- Body of an air-driven rotary actuator; 2,000 a year. Keep it light. Damp air, up to 93 °C.
- Datum: middle of the base; x along the cylinders, y to the rear, z up. Front and rear faces at y = ±32.5.
- Shaft axis along y at z = 30.2. From the front enter a 43 mm pinion, then a removable 44.42 mm bush that must stop 15.9 mm deep. A rear bush, 28.63 mm with a 38.1 × 3.2 flange, is pressed in from inside, flange front at y = 16.6.
- Cylinder axis along x at z = 62.9. A bronze sleeve, 42.07 × 67, is pressed in centrally from +x; a 37.87 mm rack runs through.
- Tube lips, 57.94 mm, seat at x = ±35. Four 8-32 screws a side, square on a 66 mm circle, hold 6.7 kN.
- 1/4-20 set screw from below at y = -24.
- 5/16 in through-bolts at x = ±30.15, z = 30.2, heads sunk in front. 5/16-18 screws on top at y = ±25.4.

The block must be light and hold two crossing bores true, so I mill it from 6061-T6 bar, 76.2 × 65 × 95.25 mm, and anodise it.

- **Shaft bore:** 44.45 mm for the front bush, then 43.4 mm. The pinion passes with 0.2 mm a side, and the 0.5 mm step stops the bush. The 28.58 mm rear seat grips its bush by 0.05 mm, and its shoulder carries the flange.
- **Rack bore:** 42 mm from the right, ending in a 39.5 mm opening. That shoulder stops the sleeve and still lets the rack through. Aluminium outgrows bronze by about 0.017 mm at 93 °C, so most of the 0.07 mm grip stays.
- **Tube seats:** 58 mm across and 3.1 mm deep, to centre the lips. The 8-32 threads are 12 mm deep for the pull.
- **Set screw:** it threads through the 8 mm wall under the bush.
- **Bolt heads:** counterbores of 12.3 × 8 mm sink them.

CAD program (build123d, mm):

```python
"""Housing."""

from math import radians, sqrt, tan
from build123d import *

INCH = 25.4
UNC_8 = (4.17, INCH / 32)  # 8-32 UNC
UNC_1_4 = (6.35, INCH / 20)  # 1/4-20 UNC
UNC_5_16 = (7.94, INCH / 18)  # 5/16-18 UNC
DRILL_TIP = 118
SHAFT_Z = 30.2
MODULE = 2
TEETH = 20
PITCH_R = MODULE * TEETH / 2
TIP_R = PITCH_R + 0.75 * MODULE
PITCH_DROP = 12.7  # the rack's pitch line under the cylinder axis
CYLINDER_Z = SHAFT_Z + PITCH_R + PITCH_DROP
WIDTH, DEPTH, HEIGHT = 76.2, 65, 95.25
EDGE = 0.3
LEAD_IN = 0.5
HOLE_EDGE = 0.2
SUPPORT_SEAT_D, SUPPORT_L, SUPPORT_STOP_D = 42, 67, 39.5  # the rack support's seat, with a shoulder at its left end
PILOT_D = 44.45
CHAMBER_D = 2 * TIP_R + 0.4  # its step to the pilot's bore stops the front bush
REAR_SEAT_D = 28.58  # for a 1-1/8 in bush
LIP_SEAT_D, LIP_SEAT_DEPTH = 58, 3.1  # centres each tube
MOUNT_PITCH, MOUNT_D, MOUNT_CBORE_D, MOUNT_CBORE_DEPTH = 60.3, 8.6, 12.3, 8  # for 5/16 in socket cap screws
TOP_PITCH = 50.8
TOP_THREAD_DEPTH, TOP_DRILL_DEPTH = 10, 13
BOLT_CIRCLE = 66
BOLT_SQUARE = BOLT_CIRCLE / sqrt(2)
RING_THREAD_DEPTH, RING_DRILL_DEPTH = 12, 14.5
SET_SCREW_Y = -24
THRUST_SPAN = 33  # from the pinion's hub to the back of the collar
END_PLAY = 0.2  # with both bushes against their shoulders
BUSH_FACE = (THRUST_SPAN + END_PLAY) / 2
BUSH_SEAT_L = DEPTH / 2 - BUSH_FACE
FLANGE_T = 3.2
CHAMBER_DEPTH = DEPTH / 2 + BUSH_FACE + FLANGE_T
ON_BASE = (Align.CENTER, Align.CENTER, Align.MIN)


def tap_drill(thread):
    """The stock drill next to major diameter less pitch."""
    return round((thread[0] - thread[1]) * 20) / 20


def point_length(d, angle=DRILL_TIP):
    return d / 2 / tan(radians(angle / 2))


def blind_hole(d, depth, thread=None, thread_depth=0):
    """A drilled hole from z = 0 downward, with its point; tapped and countersunk if a thread is given."""
    outline = [(0, 0), (d / 2, 0)]
    if thread:
        r = thread[0] / 2
        outline = [(0, 0), (r + HOLE_EDGE, 0), (r, -HOLE_EDGE), (r, -thread_depth), (d / 2, -thread_depth)]
    with BuildPart(mode=Mode.PRIVATE) as hole:
        with BuildSketch(Plane.XZ):
            Polygon(*outline, (d / 2, -depth), (0, -depth - point_length(d)), align=None)
        revolve(axis=Axis.Z)
    return hole.part


def rims(part, d):
    """The full circles of that diameter among a part's edges."""
    return part.edges().filter_by(GeomType.CIRCLE).filter_by(lambda e: abs(2 * e.radius - d) < 1e-3 and e.is_closed)


front = Plane((0, -DEPTH / 2, SHAFT_Z), x_dir=(1, 0, 0), z_dir=(0, -1, 0))
sides = [Plane((s * WIDTH / 2, 0, CYLINDER_Z), x_dir=(0, 1, 0), z_dir=(s, 0, 0)) for s in (-1, 1)]
ring_hole = blind_hole(tap_drill(UNC_8), RING_DRILL_DEPTH, UNC_8, RING_THREAD_DEPTH)
top_hole = blind_hole(tap_drill(UNC_5_16), TOP_DRILL_DEPTH, UNC_5_16, TOP_THREAD_DEPTH)
with BuildPart() as housing:
    Box(WIDTH, DEPTH, HEIGHT, align=ON_BASE)
    chamfer(housing.edges(), EDGE)
    with Locations(*sides):
        CounterBoreHole(SUPPORT_STOP_D / 2, LIP_SEAT_D / 2, LIP_SEAT_DEPTH, WIDTH / 2)
        with GridLocations(BOLT_SQUARE, BOLT_SQUARE, 2, 2):
            add(ring_hole, mode=Mode.SUBTRACT)
    with Locations(sides[1]):
        Hole(SUPPORT_SEAT_D / 2, (WIDTH + SUPPORT_L) / 2)
    chamfer(rims(housing, SUPPORT_SEAT_D).sort_by(Axis.X)[-1], LEAD_IN)
    chamfer(rims(housing, SUPPORT_STOP_D).sort_by(Axis.X)[0], LEAD_IN)
    chamfer(rims(housing, LIP_SEAT_D).filter_by(lambda e: abs(e.arc_center.X) > WIDTH / 2 - 0.1), EDGE)
    with Locations(front):
        CounterBoreHole(REAR_SEAT_D / 2, CHAMBER_D / 2, CHAMBER_DEPTH, DEPTH)
        Hole(PILOT_D / 2, BUSH_SEAT_L)
        with GridLocations(MOUNT_PITCH, 0, 2, 1):
            CounterBoreHole(MOUNT_D / 2, MOUNT_CBORE_D / 2, MOUNT_CBORE_DEPTH, DEPTH)
    chamfer(rims(housing, PILOT_D).sort_by(Axis.Y)[0], LEAD_IN)
    chamfer(rims(housing, REAR_SEAT_D), LEAD_IN)
    chamfer(rims(housing, MOUNT_CBORE_D).group_by(Axis.Y)[0] + rims(housing, MOUNT_D).group_by(Axis.Y)[-1], HOLE_EDGE)
    with Locations((0, 0, HEIGHT)):
        with GridLocations(0, TOP_PITCH, 1, 2):
            add(top_hole, mode=Mode.SUBTRACT)
    with Locations(Plane((0, SET_SCREW_Y, 0), z_dir=(0, 0, -1))):
        CounterSinkHole(UNC_1_4[0] / 2, UNC_1_4[0] / 2 + HOLE_EDGE, SHAFT_Z - PILOT_D / 2 + 2, 90)

result = housing.part
```
